Design the part that keeps water out of a flashlight's push button (2 m deep, half an hour) and passes the thumb's push on to the switch inside. Heights are from the floor of its pocket, which is 10.0 mm across with a 7.5 mm hole through the floor. A metal ring closes the pocket at 0.8 mm; its bore is 8.6 mm. Above hangs the button, with a flange 8.4 mm across whose underside is at 1.5 mm and needs 1.0 mm of free travel. The button's 3 mm boss ends at 0.3 mm. The button must be held up without rattling. The switch's plunger waits 1.3 mm below the floor and moves 0.2 mm at 2.2 N. A red or green indicator inside has to show through. We make 30,000 lights a year, with one of these in each.

One piece of clear silicone, 80 Shore A and compression moulded, can seal, spring and pass the light.

The rim seals. It is 9.8 mm outside, 8.6 mm inside and 1.0 mm tall when free, and the metal ring squeezes it to 0.8 mm, or 20%.

The web across the middle is 0.5 mm thick, so its top lies 1.0 mm under the button's flange, as asked. The boss reaches down to 0.3 mm and so dishes the web by 0.2 mm at rest. That preload holds the button up and stops the rattle.

A pip under the web reaches the switch. It is 1.1 mm long when free, and the dishing brings its tip down to 1.3 mm, just onto the plunger. It tapers from 3 mm to 2.2 mm, which also lets it out of the mould. The hard grade keeps the pip from soaking up too much of the stroke before the switch clicks.

The model, in FreeCAD:

```python
"""Switch seal. Drawn free. The switch ring squeezes its rim by a fifth; the button dishes its web by SEAL_SET, which holds the button up
against the ring and brings the pip down onto the plunger."""

import FreeCAD as App
import Part
from FreeCAD import Vector

SWITCH_Y = 4.6
SWITCH_SIZE = (3.5, 2.9, 1.4)
PLUNGER_OUT = 0.65
SEAL_D, SEAL_WEB, SEAL_RIM, SEAL_RIM_BORE, PIP_D, PIP_TIP_D = 9.8, 0.5, 1, 8.6, 3, 2.2  # 80 Shore A
SEAL_Y = 8
SEAL_SET = 0.2
PLUNGER_Y = SWITCH_Y + SWITCH_SIZE[1] / 2 + PLUNGER_OUT

pip = PLUNGER_Y + SEAL_SET - SEAL_Y
seal = Part.makeCylinder(SEAL_D / 2, SEAL_RIM)
seal = seal.cut(Part.makeCylinder(SEAL_RIM_BORE / 2, SEAL_RIM - SEAL_WEB, Vector(0, 0, SEAL_WEB)))
seal = seal.fuse(Part.makeCone(PIP_TIP_D / 2, PIP_D / 2, -pip, Vector(0, 0, pip)))

result = seal
Part.show(result)
```
